- Joins a picking hand's two side cheeks to the wrist drive.
- Datum: the wrist axis where it meets the drive's output face; heights run up from the axis.
- Output face: 26 mm across, with a pilot 8 mm in diameter and 2 mm high, and six M3 threads on an 18 mm circle.
- The cheeks' inner faces stand 28 mm either side of the axis. Each has clearance holes for M3 at −14 and +7 mm, 3 mm in front of the output face.
- A rolling cradle sweeps to within 6.9 mm of the output face.
- Load: 7 N m peak about the wrist axis, when the hand meets a stop. The hand weighs 0.5 kg.
- The hand must sit true to the drive.
- Humid greenhouse. Make 5 a year.

With 6.9 mm between drive and cradle, the plate can be 6 mm thick and keep 0.9 mm clear. Nothing may stand proud of it, so the six M3 screws to the drive are countersunk.

It is milled from 6061-T6 plate, 56 mm wide to meet both cheeks and 35 mm high. An 8 mm reamed hole fits the drive's pilot and centres the hand; the screws only clamp. At 7 N m, each of the six would carry 7 / (6 × 0.009) = 130 N if friction gave no help.

Two M3 holes are tapped 9 mm deep into each side edge. They lie in the middle of the thickness, which leaves 1.5 mm of metal outside the thread on either face. That makes 6 mm a sensible minimum, although the bending load alone would allow less.

The model, in build123d:

```python
"""Wrist plate. Its origin lies on the wrist axis, 36 mm in front of the drive's output face; y points to the drive, z up."""

import math
from build123d import *

UP = (0, 0, 1)
DOWN = (0, 0, -1)
AHEAD = (0, 1, 0)
SIDES = (-1, 1)
CUT = Mode.SUBTRACT
CLEAR = {1.6: 1.8, 2: 2.4, 2.5: 2.9, 3: 3.4, 4: 4.5, 5: 5.5, 6: 6.6, 8: 9}
UNIT_OUT_PCD = 18
UNIT_PILOT = 8
WRIST_PLATE_Y = (30, 36)
WRIST_PLATE_H = (-21, 14)
CHEEK_X = (28, 34)
CHEEK_BOLTS = (-14, 7)


def around(pcd, count, start=0, centre=(0, 0)):
    turns = [math.radians(start + 360 * k / count) for k in range(count)]
    return [(centre[0] + pcd / 2 * math.cos(t), centre[1] + pcd / 2 * math.sin(t)) for t in turns]


def span(size, middle=0):
    return (middle - size / 2, middle + size / 2)


def upright(points, y):
    return [(x, y, z) for x, z in points]


def block(x, y, z, mode=Mode.ADD):
    with Locations((sum(x) / 2, sum(y) / 2, sum(z) / 2)):
        Box(abs(x[1] - x[0]), abs(y[1] - y[0]), abs(z[1] - z[0]), mode=mode)


def rods(starts, d, length, along=UP, mode=Mode.ADD):
    with Locations(*[Plane(p, z_dir=along) for p in starts]):
        Cylinder(d / 2, length, align=(Align.CENTER, Align.CENTER, Align.MIN), mode=mode)


def holes(starts, d, depth, along=DOWN):
    rods(starts, d, depth, along, CUT)


def countersunk(starts, m, depth, along=DOWN):
    """Holes for ISO 10642 screws."""
    holes(starts, CLEAR[m], depth, along)
    with Locations(*[Plane(p, z_dir=along) for p in starts]):
        Cone(1.12 * m, CLEAR[m] / 2, 1.12 * m - CLEAR[m] / 2, align=(Align.CENTER, Align.CENTER, Align.MIN), mode=CUT)


CHEEK_BOLT_Y = sum(WRIST_PLATE_Y) / 2

y, t = WRIST_PLATE_Y[0], WRIST_PLATE_Y[1] - WRIST_PLATE_Y[0]
with BuildPart() as plate:
    block(span(2 * CHEEK_X[0]), WRIST_PLATE_Y, WRIST_PLATE_H)
    holes([(0, y, 0)], UNIT_PILOT, t, AHEAD)
    countersunk(upright(around(UNIT_OUT_PCD, 6), y), 3, t, AHEAD)
    for s in SIDES:
        holes([(s * CHEEK_X[0], CHEEK_BOLT_Y, z) for z in CHEEK_BOLTS], 3, 9, (-s, 0, 0))

result = plate.part
```
